- Job: keep hose water and wheel spray out of an electronics bay, under a removable cover in the belly of an outdoor robot (IP65).
- Above it: flat, coated steel with an opening of 160 × 80 mm, corners R8.
- Below it: a flat aluminium cover of 200 × 120 mm, corners R10, centred on the opening.
- Six metal stops, 7.1 mm in diameter, hold the cover 2 mm from the steel. From the opening's centre they stand at -88, 0 and 88 mm along it, and at ±49 mm across.
- The cover comes off whenever a motor driver is changed, and must seal again afterwards.
- 200 a year.

The stops fix the closed gap at 2 mm, so the squeeze depends only on the thickness I choose. A 3 mm sheet of closed-cell foam is pressed by a third. That takes up the unevenness of coated sheet metal, and the stops keep anyone from crushing it with the screws. Open-cell foam would soak up the water it should stop.

The ring follows the cover outside and the opening inside, which makes it 20 mm wide. The stops pass through 7.5 mm holes, 0.4 mm over their size, so the foam drops on without catching. At the middle pair 5.2 mm of unbroken foam is left between hole and opening. That is the narrowest place in the seal.

It is a flat outline with no tool needed, so it is laser cut from sheet. It lies loose between the two faces and can be replaced with the cover off.

The model, in build123d:

```python
"""Hatch gasket, unsqueezed. The opening's centre is at x = 200, y = 0, and the steel's underside at z = 88; Z points up."""

from build123d import *

AXLE_X = 200
BELLY_Z = 88
HATCH = (160, 80)
HATCH_RIM = 20
HATCH_SCREWS = [(AXLE_X + u, y) for u in (-88, 0, 88) for y in (-49, 49)]
STANDOFF_HOLE = {3: 4.2, 4: 7.1}
GASKET_T = 3


def plate(width, height, radius, at=(0, 0)):
    with BuildSketch() as sketch:
        with Locations(at):
            if radius == height / 2:
                SlotOverall(width, height)
            elif radius:
                RectangleRounded(width, height, radius)
            else:
                Rectangle(width, height)
    return sketch.sketch


def level(z, up=1):
    return Plane((0, 0, z), (1, 0, 0), (0, 0, up))


def hatch_outline(hole):
    with BuildSketch() as hatch:
        add(plate(HATCH[0] + 2 * HATCH_RIM, HATCH[1] + 2 * HATCH_RIM, 10, (AXLE_X, 0)))
        with Locations(*HATCH_SCREWS):
            Circle(hole / 2, mode=Mode.SUBTRACT)
    return hatch.sketch


with BuildPart() as gasket:
    with BuildSketch(level(BELLY_Z - GASKET_T)):
        add(hatch_outline(STANDOFF_HOLE[4] + 0.4))
        add(plate(*HATCH, 8, (AXLE_X, 0)), mode=Mode.SUBTRACT)
    extrude(amount=GASKET_T)

result = gasket.part
```
